- Holds a door lock's body in a steel leaf, from the inside.
- Datum: the lock's spindle axis, and the leaf's outer face. X across, Z up.
- The leaf is 2 mm thick, with a cutout 84.5 wide and 132.5 high. The lock's rim bears on the outside.
- The lock's body, 84 x 132, ends in a flat back 37 behind the datum face. The back has two M6 threads, at (−30, −40) and (30, 52).
- A collar of 22 mm and a 5 mm peg, 17 from the axis, stand out of that back.
- A disc of 39 mm radius turns behind them. Its front is 43.5 behind the datum face.
- A hand may pull the lock outward with 250 N.
- Inside an outdoor door: damp air, some dust.
- Make 800 a year.

The lock has a rim outside but nothing to grip the leaf inside, so the strap supplies the second jaw. It is a U of 2 mm galvanised sheet, cut and bent. The zinc is already on the sheet, so it needs no coating of its own.

- **Legs:** they reach 35.5 mm forward of the web's front face. That is 0.5 mm more than the body's 37 mm less the leaf's 2 mm, so they land on the leaf while the web is still 0.5 mm off the lock's back. The two M6 screws then spring the web onto the back and hold the rim tight. Legs of 35 mm would leave the screws nothing to draw up, and bent a little short they would leave the lock loose. The model shows the strap unsprung, with its web on the lock's back, so its legs end 0.5 mm inside the leaf.
- **Height, 148 mm:** the legs stand 72 to 74 mm from the axis, on sound sheet nearly 6 mm beyond the cutout. A 250 N pull puts about 125 N on each.
- **Middle hole, 44 mm:** the peg reaches 19.5 mm from the axis and keeps 2.5 mm of room.
- **Web, 2 mm thick:** it ends 4.5 mm before the disc. The screw heads lie outside the disc's edge.
- **Width:** 80 mm.

The model, in build123d:

```python
"""Lock strap."""

from build123d import *

SKIN = 2
BEND = 3
CLEAR = {4: 4.5, 4.8: 5.5, 5: 5.5, 6: 6.6, 8: 9, 10: 11, 12: 13.5, 16: 17.5, 20: 20.5}
POCKET_W = 76
POCKET_H = 124
SEAT_BACK = 37
DRAW_UP = 0.5  # the legs are so much longer than their room; the screws spring the web onto the lock's back
SEAT_SCREWS = ((-30, -40), (30, 52))
UP = (0, 0, 1)
RIGHT = (1, 0, 0)
IN = (0, 1, 0)
CUT = Mode.SUBTRACT


def about(size, middle=0):
    return middle - size / 2, middle + size / 2


def plane(axis, at):
    """Square to an axis. Sketches on it are in (y, z), (x, z) or (x, y)."""
    return {"X": Plane.YZ.offset(at), "Y": Plane.XZ.offset(-at), "Z": Plane.XY.offset(at)}[axis]


def prism(sketch, axis, span, mode=Mode.ADD):
    """Extrudes a sketch over a span of an axis."""
    extrude(plane(axis, min(span)) * sketch, amount=max(span) - min(span), dir={"X": RIGHT, "Y": IN, "Z": UP}[axis], mode=mode)


def outline(points):
    """A polygon; a third number rounds that corner."""
    flat = [tuple(p[:2]) for p in points]
    clockwise = sum(a[0] * b[1] - b[0] * a[1] for a, b in zip(flat, flat[1:] + flat[:1])) < 0
    with BuildSketch() as s:
        Polygon(*(flat[::-1] if clockwise else flat), align=None)
        for p in points:
            if len(p) == 3:
                fillet(s.vertices().sort_by_distance((p[0], p[1], 0))[0], p[2])
    return s.sketch


def circles(d, spots=((0, 0),)):
    with BuildSketch() as s:
        with Locations(*spots):
            Circle(d / 2)
    return s.sketch


def folded(points, t, r=None):
    """Section of folded sheet. The metal lies left of the points; bends have the inside radius r, the usual one if not given."""
    line = [Vector(p[0], p[1]) for p in points]
    ways = [(b - a).normalized() for a, b in zip(line, line[1:])]
    near, far = [], []
    for i, p in enumerate(line):
        before, after = ways[max(i - 1, 0)], ways[min(i, len(ways) - 1)]
        q = p + Vector(-before.Y - after.Y, before.X + after.X) * (t / (1 + before.dot(after)))
        inside = points[i][2] if len(points[i]) == 3 else r or max(t, BEND)
        radii = ((), ()) if i in (0, len(ways)) else ((inside + t,), (inside,)) if before.cross(after).Z > 0 else ((inside,), (inside + t,))
        near.append((p.X, p.Y, *radii[0]))
        far.append((q.X, q.Y, *radii[1]))
    return outline(near + far[::-1])


def holes(d, axis, span, spots=((0, 0),)):
    prism(circles(d, spots), axis, span, CUT)


half = POCKET_H / 2 + 12
with BuildPart() as p:
    prism(folded([(SKIN - DRAW_UP, -half), (SEAT_BACK + SKIN, -half), (SEAT_BACK + SKIN, half), (SKIN - DRAW_UP, half)], SKIN), "X", about(POCKET_W + 4))
    holes(44, "Y", (SEAT_BACK, SEAT_BACK + SKIN))
    holes(CLEAR[6], "Y", (SEAT_BACK, SEAT_BACK + SKIN), SEAT_SCREWS)

result = p.part
```
